The feed screw of a tube cutter pushes back with up to 1,250 N. This part closes the barrel behind it and takes that thrust. Zero is the rear end face of the barrel's spigot; positive is toward the knob.

- The spigot is threaded M24 x 1 and can be covered for up to 20 mm.
- The screw's flange is 18 mm across and 2.5 mm thick. A thrust washer, 12 x 18 x 1 mm, lies behind it. Together they need 0.1 mm of end play.
- The screw's journal, 11.94 mm, passes out to the rear.
- A knob turns closely around this part. Its bore is 27.2 mm at the narrowest, and its floor is at 6.8 mm.
- The part must tighten with a common spanner before the knob goes on.
- 50,000 a year; damp sites.

All surfaces but the spanner flats are concentric, so the cap is turned and threaded from free-cutting steel 11SMnPb30, then zinc plated.

An inner shoulder seats on the spigot's end. The chamber behind it is 3.6 mm deep for 3.5 mm of flange and washer, so tightening the cap fully sets the 0.1 mm of play by itself. The end wall is 2.5 mm thick with a 12 mm hole. It finishes at 6.1 mm, 0.7 mm short of the knob's floor.

The outside is 26.4 mm to clear the knob. That leaves only 1.2 mm beside the thread and 1.05 mm at the 2 mm relief, which is thin but lightly loaded: 1,250 / 84 = 15 MPa. Seven turns carry the thrust. Flats for a 24 mm spanner lie at the closed end, where the 19 mm chamber leaves 2.5 mm of wall.

CAD program (CadQuery, mm):

```python
"""Retaining cap. z = 0 is its open end and z runs toward the knob; the spigot's end face, the brief's zero, is at z = 9."""

import cadquery as cq

SPIGOT_D = 24
SPIGOT_THREAD = 9
FLANGE_T = 2.5
JOURNAL_HOLE = 12
END_PLAY = 0.1
THRUST_T = 1
RETAINER_D, RETAINER_WALL, RETAINER_BORE, RETAINER_FLATS, FLATS_L = 26.4, 2.5, 19, 24, 5
RELIEF_D, RELIEF_W = 24.3, 2
CHAMBER = END_PLAY + FLANGE_T + THRUST_T
RETAINER_L = SPIGOT_THREAD + CHAMBER + RETAINER_WALL

bore, relief, outside = SPIGOT_D / 2, RELIEF_D / 2, RETAINER_D / 2
floor = SPIGOT_THREAD + CHAMBER
cap = (
    cq.Workplane("XZ")
    .polyline([
        (bore, 0), (outside - 0.3, 0), (outside, 0.3), (outside, RETAINER_L - 0.5), (outside - 0.5, RETAINER_L),
        (JOURNAL_HOLE / 2, RETAINER_L), (JOURNAL_HOLE / 2, floor), (RETAINER_BORE / 2, floor), (RETAINER_BORE / 2, SPIGOT_THREAD),
        (relief, SPIGOT_THREAD), (relief, SPIGOT_THREAD - RELIEF_W), (bore, SPIGOT_THREAD - RELIEF_W),
    ])
    .close()
    .revolve(360, (0, 0, 0), (0, 1, 0))
)

# Flats for a 24 mm spanner
flats = (
    cq.Workplane("XY", origin=(0, 0, RETAINER_L))
    .pushPoints([(0, side * (RETAINER_FLATS + FLATS_L) / 2) for side in (1, -1)])
    .rect(RETAINER_D, FLATS_L)
    .extrude(-FLATS_L)
)

result = cap.cut(flats)
```
